A patch-cord plug to IEC 60603-7, 11.68 x 6.6 mm with its latch below, enters this shell and must stay latched under a 50 N pull. Measured back from the shell's face and up from the plug's underside, eight springs 0.45 mm wide at 1.02 mm pitch slope at 24 degrees and need a rest 7.6 mm up and 2.1 mm back; an insert fills the rear from 21 mm to a circuit board at 23 mm, and snaps in by barbs 2.6 mm wide, centred 5 mm up and 8.7 to 9.9 mm back; a fixed floor from 8 to 9.5 mm back, with an opening of 14.5 x 16.8 mm, can take the pull. The next shell is 15.65 mm away, the steel opening 6.5 to 8 mm back is 17.4 mm high, the shell is soldered along with the board, V-0 applies, and the yearly need is 2.4 million.

PBT-GF30 V0 stands the heat of soldering and moulds well in thin walls. The sides are 1.1 mm, so the shell is 14.1 mm wide at the face and 14.5 mm at the rear, leaving 1.15 mm to its neighbour.

The opening is 11.9 x 6.8 mm, with two stepped slots below for the latch. The lips beside the narrower slot end 2.4 mm back, and the latch springs down behind them. Steps above and below start 9.6 mm back, 0.1 mm behind the fixed floor. They overlap it by about 0.6 mm, so 50 N gives about 3 MPa.

The springs rest on a ledge, with a ramp up which they ride when the insert goes in. A comb with 0.6 mm slots keeps them apart; its teeth are only 0.42 mm thick, so they are kept shallow.

Core and cavity meet behind the face to form the lips. Two slides form the side windows for the barbs.

CAD program (CadQuery, mm):

```python
"""Jack housing."""

from math import radians, tan
import cadquery as cq

WALL, RIB, ROOT_R, DRAFT = 1.5, 1.2, 0.5, 0.5  # all mouldings
SNUG = 0.1
PLAY = 0.2
BLOCK_PITCH = 31.3
PORT_PITCH = BLOCK_PITCH / 2
OPEN_W, OPEN_H, LATCH_SLOTS = 11.9, 6.8, ((6.3, 1.5), (4.06, 3))  # slots: width, depth under the plug
CATCH_Z, STOP_Z, PINS, PIN_PITCH = 2.4, 8.7, 8, 1.02  # a latched plug has 0.4 of play
JACK_D, JACK_R, JACK_STEP, JACK_LEAD = 23, 0.9, 0.7, 0.4
FACE_T, SIDE_T = 1, 1.1  # walls of the housing
ROOM_TOP, ROOM_FLOOR, SPRING_ROOM_W = 11.2, -LATCH_SLOTS[1][1], 8.8  # inside of the housing
ROOM_H, ROOM_Y = ROOM_TOP - ROOM_FLOOR, (ROOM_TOP + ROOM_FLOOR) / 2
JACK_W, JACK_H = OPEN_W + 2 * SIDE_T, ROOM_H + 2 * SIDE_T  # at the face
LEDGE_Y, LEDGE_Z, RAMP_Z = 7.6, 2.1, 2.9  # the edge on which the springs' tips rest
COMB_W, COMB_SLOT, COMB_MOUTH = 9.6, 0.6, 0.76
COMB_D, COMB_GRIP = 0.95, 0.7  # teeth so thin fill only this far; grip: how deep a tip lies between them
INSERT_T = 2
INSERT_Z = JACK_D - INSERT_T
BARB_W = 2.6
BARB_L = 1.2
BARB_Y = 5
BARB_PLAY = 0.25
GATE_ROOM_W, GATE_ROOM_H, GATE_ROOM_L = 3.5, 0.7, 2.6  # in the housing's roof, over the stub of the insert's gate
SLOPE = 24
TIP_Z = 1.3
TIP_Y = LEDGE_Y + (LEDGE_Z - TIP_Z) * tan(radians(SLOPE))
SPRING_T = 0.5
ODD_Y, EVEN_Y = 2.5, 4.3  # undersides of the two staggered rows of tails
NOSE = 8  # from the face back to the fixed floor, which is WALL thick


def row(count, pitch):
    """Evenly spaced places about 0."""
    return [(i - (count - 1) / 2) * pitch for i in range(count)]


def level(z):
    return cq.Workplane("XY", origin=(0, 0, z))


def level_forward(z):
    """A plane that looks toward the front, with y still up."""
    return cq.Workplane(cq.Plane(origin=(0, 0, z), xDir=(-1, 0, 0), normal=(0, 0, -1)))


def flare(depth):
    """How much draft widens a section over this depth."""
    return 2 * depth * tan(radians(DRAFT))


def both_sides(half):
    """A whole outline from its right half."""
    return half + [(-x, y) for x, y in reversed(half)]


def rounded(width, height, radius):
    """A rectangle with rounded corners."""
    return cq.Sketch().rect(width, height).vertices().fillet(radius)


PIN_AT = {pin: (-x, (ODD_Y if pin % 2 else EVEN_Y) + SPRING_T / 2) for pin, x in enumerate(row(PINS, PIN_PITCH), 1)}


def comb_z(y):
    """Where the comb's teeth end at this height."""
    return TIP_Z + COMB_GRIP + (y - TIP_Y) * tan(radians(SLOPE))


def body(step, front):
    """The drafted outside of the housing, from its back to this far from the face."""
    outline = rounded(JACK_W + flare(JACK_D), JACK_H + flare(JACK_D) + 2 * step, JACK_R)
    return level_forward(JACK_D).center(0, ROOM_Y).placeSketch(outline).extrude(JACK_D - front, taper=DRAFT)


# steps above and below meet the fixed floor when a plug is pulled
jack = body(0, 0).union(body(JACK_STEP, NOSE + WALL + SNUG))
jack = jack.faces("<Z").edges().chamfer(JACK_LEAD)
room = (
    level_forward(JACK_D)
    .center(0, ROOM_Y)
    .rect(OPEN_W + flare(JACK_D - FACE_T), ROOM_H + flare(JACK_D - FACE_T))
    .extrude(JACK_D - FACE_T, taper=DRAFT)
)
jack = jack.cut(room)

# rails under and over the plug
for y, gap in ((-RIB / 2, LATCH_SLOTS[0][0]), (OPEN_H + RIB / 2, SPRING_ROOM_W)):
    x = (OPEN_W + WALL + gap) / 4
    rails = (
        level(FACE_T)
        .pushPoints([(-x, y), (x, y)])
        .rect((OPEN_W + WALL - gap) / 2, RIB)
        .extrude(INSERT_Z - FACE_T, taper=DRAFT)
    )
    jack = jack.union(rails)

# catch for the plug's latch
catch_h = WALL / 2 - ROOM_FLOOR
jack = jack.union(level(FACE_T).center(0, -catch_h / 2).rect(OPEN_W + WALL, catch_h).extrude(CATCH_Z - FACE_T))

# comb; it leans back as the tips do when a plug lifts them
comb = (
    cq.Workplane("YZ")
    .polyline([(LEDGE_Y, FACE_T), (ROOM_TOP + PLAY, FACE_T)] + [(y, comb_z(y)) for y in (ROOM_TOP + PLAY, LEDGE_Y)])
    .close()
    .extrude(COMB_W / 2, both=True)
)
jack = jack.union(comb)

# a slot for each spring, with a flared mouth
mouth = both_sides([(COMB_SLOT / 2, -COMB_D), (COMB_SLOT / 2, -COMB_D / 4), (COMB_MOUTH / 2, 0)])
lean = cq.Vector(0, ROOM_TOP - LEDGE_Y, comb_z(ROOM_TOP) - comb_z(LEDGE_Y))
profile = cq.Wire.makePolygon([cq.Vector(x, LEDGE_Y, comb_z(LEDGE_Y) + z) for x, z in mouth], close=True)
slot = cq.Solid.extrudeLinear(profile, [], lean)
jack = jack.cut(
    cq.Workplane("XY").pushPoints([(x, 0) for x in row(PINS, PIN_PITCH)]).eachpoint(lambda loc: slot.moved(loc))
)

# the even tips swing back less, and have deeper slots
deep_slots = (
    level(FACE_T)
    .pushPoints([(PIN_AT[pin][0], (LEDGE_Y + ROOM_TOP) / 2) for pin in (2, 4, 6, 8)])
    .rect(COMB_SLOT, ROOM_TOP - LEDGE_Y)
    .extrude(comb_z(ROOM_TOP) - FACE_T)
)
jack = jack.cut(deep_slots)

# ledge, with a ramp up which the tips ride as the insert goes in
ledge = (
    cq.Workplane("YZ")
    .polyline([(OPEN_H, FACE_T), (LEDGE_Y, FACE_T), (LEDGE_Y, LEDGE_Z), (OPEN_H, RAMP_Z)])
    .close()
    .extrude(COMB_W / 2, both=True)
)
jack = jack.union(ledge)

# keyed opening
(wide_w, wide_d), (deep_w, deep_d) = LATCH_SLOTS
opening = (
    cq.Workplane("XY")
    .polyline(
        both_sides(
            [
                (deep_w / 2, -deep_d),
                (deep_w / 2, -wide_d),
                (wide_w / 2, -wide_d),
                (wide_w / 2, 0),
                (OPEN_W / 2, 0),
                (OPEN_W / 2, OPEN_H),
            ]
        )
    )
    .close()
    .extrude(CATCH_Z)
)
jack = jack.cut(opening)

# windows for the insert's barbs
window_l = BARB_L + 2 * PLAY
windows = (
    level(STOP_Z + BARB_L + BARB_PLAY - window_l)
    .center(0, BARB_Y)
    .rect(PORT_PITCH, BARB_W + 2 * PLAY)
    .extrude(window_l)
)
jack = jack.cut(windows)

# room for the stub of the insert's gate
gate_room = (
    level_forward(JACK_D)
    .center(0, ROOM_TOP + flare(JACK_D - FACE_T) / 2)
    .placeSketch(rounded(GATE_ROOM_W, 2 * GATE_ROOM_H, ROOT_R))
    .extrude(GATE_ROOM_L, taper=DRAFT)
)
jack = jack.cut(gate_room)

result = jack
```
